Two upright posts guide a wheel carrier that moves 35 mm up and down in a pallet shuttle. This block joins the carrier to one post. The datum is the post's axis.

- Post 20 mm; wrapped bushes 23 outside, 15 long.
- Carrier: a 10 mm plate whose near face is 31.5 from the axis. At the follower it has a level slot, 31.2 long and 30.2 high, whose flank can take the vertical load.
- A cam follower sits beyond the plate, its shoulder 44 from the axis. Its stud is 16 mm, M16 x 1.5 at the end, 32.5 long. The follower must not clamp the plate.
- The follower takes 4.4 kN vertically, 54 from the axis; the wheels answer in the post's own plane.
- Free height between the frame's plates is 104, stroke included. Wheel housings begin 42 to either side, and the wheels' flanges 35.
- The posts' spacing varies with the welded frame, so the block must be settable by about half a millimetre.
- 800 a year.

What sizes the block is a couple: 4.4 kN x 54 mm = 238 N m, which the two bushes must hold. So they belong as far apart as possible. The free height less the stroke is 69 mm; I make the block 67 high, and the bushes' middles are 52 apart. Each takes 4.6 kN, or 15 MPa on 20 x 15 mm.

It is milled from C45 flat bar, 55 wide. A 30 mm round boss reaches 12.5 mm out, through the plate and 2.5 beyond it. The follower's shoulder bears on this boss, so tightening it loads only the block. The stud's hole opens into the 23 mm post bore, and the stud ends just where that bore begins.

Four M6 screws, 38 x 41 apart, hold the block on the carrier. Their holes are 7 mm, which lets it find its post before they are tightened. The heads sink into 12 mm counterbores, 7 deep.

The part in build123d (millimetres):

```python
"""Guide block."""

from functools import cache
from build123d import *

SIDES = (1, -1)
LEAD_IN = 0.5  # chamfer on bores, spigots and shaft ends
CARRIER_IN, CARRIER = 464.5, 10
CARRIER_OUT = CARRIER_IN + CARRIER
FOLLOWER_STUD = 16
SHOULDER_Y = {"track": 462, "lift": 401}  # where the followers bear on their blocks
POST_IN = 44
BUSH = 23
BLOCK_HIGH = 67
GUIDE_WIDE, GUIDE_BACK, GUIDE_BOSS, BLOCK_SCREWS, BLOCK_COUNTERBORE = 55, 16, 30, (38, 41), (12, 7)
SETTING = 1  # holes this much larger than their screws let a block be set to its post
TRACK_POST_Y = SHOULDER_Y["track"] + POST_IN
REAR = (0, 1, 0)
FRONT = (0, -1, 0)


def rectangle(x0, x1, y0, y1, mode=Mode.ADD, radius=0):
    """A rectangle between two corners, in the open sketch."""
    with Locations(((x0 + x1) / 2, (y0 + y1) / 2)):
        if radius:
            RectangleRounded(abs(x1 - x0), abs(y1 - y0), radius, mode=mode)
        else:
            Rectangle(abs(x1 - x0), abs(y1 - y0), mode=mode)


def rod(d, z0, z1, mode=Mode.ADD):
    """A cylinder along z, in the open part."""
    with Locations((0, 0, (z0 + z1) / 2)):
        Cylinder(d / 2, abs(z1 - z0), mode=mode)


def grid(centre, pitch):
    """The corners of a rectangular pattern; a pitch of 0 leaves two of them."""
    return sorted({(centre[0] + a * pitch[0] / 2, centre[1] + b * pitch[1] / 2) for a in SIDES for b in SIDES})


def rims(part, *diameters):
    """The round edges of these diameters."""
    return [edge for edge in part.edges().filter_by(GeomType.CIRCLE) if edge.is_closed and any(abs(2 * edge.radius - d) < 0.005 for d in diameters)]


def post_bore():
    """The bushes' bore through a block, and the follower's hole into that bore: reamed for the stud's plain shank, and tapped beyond it."""
    rod(BUSH, -BLOCK_HIGH / 2, BLOCK_HIGH / 2, Mode.SUBTRACT)
    with Locations(Plane((0, 0, 0), z_dir=FRONT)):
        rod(FOLLOWER_STUD, 0, POST_IN, Mode.SUBTRACT)


GUIDE_FACE = CARRIER_OUT - TRACK_POST_Y


@cache
def make_guide_block():
    with BuildPart() as block:
        with BuildSketch():
            rectangle(-GUIDE_WIDE / 2, GUIDE_WIDE / 2, GUIDE_FACE, GUIDE_BACK)
        extrude(amount=BLOCK_HIGH / 2, both=True)
        with Locations(Plane((0, 0, 0), z_dir=FRONT)):
            rod(GUIDE_BOSS, -GUIDE_FACE, POST_IN)  # passes through the carrier, so that the follower clamps nothing but this block
        post_bore()
        chamfer(rims(block, BUSH), LEAD_IN)
        with Locations(*[Plane((x, GUIDE_BACK, z), z_dir=REAR) for x, z in grid((0, 0), BLOCK_SCREWS)]):
            CounterBoreHole((6 + SETTING) / 2, BLOCK_COUNTERBORE[0] / 2, BLOCK_COUNTERBORE[1])
    return block.part


result = make_guide_block()
```
